A rectangular steel tube, 200 wide and 100 high with 12 mm corner radii, lies across a flat foot plate and is welded to it. The foot plate is 390 mm long, centred under the tube, and reaches 95 mm beyond it front and rear, and 8 mm past its sawn end.

The part wanted here does two jobs at the tube's sawn end:
- close it against dust and damp;
- brace the foot plate's overhangs against the tube.

Screws through the foot plate, 170 mm from the tube's middle, pull with up to 8.8 kN at one end. Other braces share this, but the part should bear it alone. Nothing may stand above the tube's top, where other parts are welded. It is welded on all round, and painted with the frame. Quantity: 120 a year.

One plate can close the tube and brace the foot, so I make it a trapezium: 376 mm long at the foot, 188 mm at the top and 100 mm high. Its sloping edges just cover the tube's rounded upper corners.

The highest bending is where the plate leaves the tube's side, 70 mm from the screws: 8.8 kN × 70 mm = 616 N m. There it is 94 mm high, and with 8 mm thickness the stress is 52 MPa. The plate's strength in bending goes with the square of its height, and toward the screws that square at first falls faster than the bending, so the stress peaks 24 mm from them: 8.8 kN × 24 mm = 211 N m on a height of 48 mm gives 69 MPa. That is still far below the steel's yield point of 355 MPa. S355 plate matches the tube for welding.

The base stops 7 mm short of the foot plate's ends, which leaves room for the weld to run round. The lower corners end in a 6 mm upright edge, because a sharp tip would burn away under the arc. The top corners are rounded to 10 mm. Laser cutting gives the whole outline in one pass.

CAD program (OpenSCAD, mm):

```openscad
// End gusset, drawn lying down: y is up from the foot plate, x = 0 is the tube's middle, and z = 0 lies against the tube's end.

$fn = 96;

CROSS = [200, 100];
GUSSET_T = 8;
GUSSET_BASE = 188;
GUSSET_TOP = 94;
GUSSET_EDGE = 6;  // height of the upright ends at the foot
CORNER_R = 10;    // the two top corners

// angle of the sloping sides, and how far in from the corner the rounding starts
slope = atan2(CROSS[1] - GUSSET_EDGE, GUSSET_BASE - GUSSET_TOP);
inset = CORNER_R * tan(slope / 2);

module outline() {
    hull() {
        translate([-GUSSET_BASE, 0])
            square([2 * GUSSET_BASE, GUSSET_EDGE]);
        for (side = [-1, 1])
            translate([side * (GUSSET_TOP - inset), CROSS[1] - CORNER_R])
                circle(r = CORNER_R);
    }
}

linear_extrude(height = GUSSET_T)
    outline();
```
